This column joins the base and the top block of a pulley bracket. Each of these holds one bearing of a swivel, so the column sets how far apart and how parallel the bearings are.

Datum: the floor of the base's pocket, on the column's axis.

- Base: a pocket 14.1 mm square with 3 mm corner radii, 3 mm deep, and an M5 screw from below on the axis.
- Top block: the same pocket facing down, 13 mm deep, its floor at height 102. One M5 screw comes in from each side at height 96.
- The swivel turns about an axis 40 mm in front and sweeps a radius of 20 mm.
- The upper bearing pushes sideways with up to 170 N at height 100.
- Indoors. Eighty a year.

The bearings' spacing must come from one dimension, so the post touches both pocket floors: it is 102 mm long over its ends. Its shoulders stay 0.3 mm off base and block and can't interfere.

I start from bright 15 mm square bar in S235 and mill a 14 mm tenon with 3 mm corner radii on each end, to suit the pockets. The bar's own faces need no work. Its front stays 32.5 mm from the swivel axis, clear of the 20 mm sweep.

At the lower shoulder the load gives 170 x 97 = 16.5 Nm. On the 14 mm tenon that is 40 MPa, or about 50 across the diagonal, far below the 235 MPa yield.

The foot is tapped M5, 12 mm deep, and an M5 thread runs across the upper tenon for both side screws. The 0.1 mm of play in the pockets lets the post turn slightly, so the bracket has to be aligned before the foot screw is tightened.

The part in build123d (millimetres):

```python
"""Bracket post. Sharp square bar, with a tenon milled on each end that bottoms in its pocket.
The floor of the base's pocket is at z = 15, so each z here is 15 more than the height in the brief."""

import math
from build123d import *

PITCH = {2.5: 0.45, 3: 0.5, 4: 0.7, 5: 0.8, 6: 1.0, 8: 1.25, 10: 1.5, 12: 1.75}
TAP_DRILL = {3: 2.5, 4: 3.3, 5: 4.2, 6: 5.0}
LEAD_IN = 0.5
BASE_TOP = 18
POST_W = 15
POST_FOOT = 15
POST_TOP = 117
POST_SCREW_Z = 111
TENON_W, TENON_R, TENON_SPARE = 14, 3, 0.3
BLOCK_LOW = 104
DOWN = (Align.CENTER, Align.CENTER, Align.MAX)
Y = Vector(0, 1, 0)
Z = Vector(0, 0, 1)


def level(z, points=((0, 0),)):
    return [(x, y, z) for x, y in points]


def at(origin, normal=Z, x_dir=None):
    return Plane(origin, x_dir=x_dir, z_dir=normal).location


def facing(normal, points):
    """Places on a face that looks along normal: the features below go into it."""
    return Locations(*[at(p, normal) for p in points])


def hole(d, depth):
    Cylinder(d / 2, depth, align=DOWN, mode=Mode.SUBTRACT)


def tapped(m, depth):
    """A blind thread, over a core hole that goes three pitches deeper and ends in the drill's point."""
    core, deep = TAP_DRILL[m], depth + 3 * PITCH[m]
    hole(m, depth)
    hole(core, deep)
    with Locations((0, 0, -deep)):
        Cone(0, core / 2, core / 2 * math.tan(math.radians(20)), align=DOWN, mode=Mode.SUBTRACT)


def block(x0, x1, y0, y1, z0, z1, mode=Mode.ADD):
    with Locations(((x0 + x1) / 2, (y0 + y1) / 2, (z0 + z1) / 2)):
        Box(abs(x1 - x0), abs(y1 - y0), abs(z1 - z0), mode=mode)


POST_THREAD, POST_SHOULDERS = 12, (BASE_TOP + TENON_SPARE, BLOCK_LOW - TENON_SPARE)

with BuildPart() as post:
    with BuildSketch(Plane.XY.offset(POST_FOOT)):
        RectangleRounded(TENON_W, TENON_W, TENON_R)
    extrude(amount=POST_TOP - POST_FOOT)
    chamfer(post.edges().filter_by(Plane.XY), LEAD_IN)
    block(-POST_W / 2, POST_W / 2, -POST_W / 2, POST_W / 2, *POST_SHOULDERS)
    with facing(-Z, level(POST_FOOT)):
        tapped(5, POST_THREAD)
    with facing(Y, [(0, POST_W / 2, POST_SCREW_Z)]):
        hole(5, POST_W)

result = post.part
```
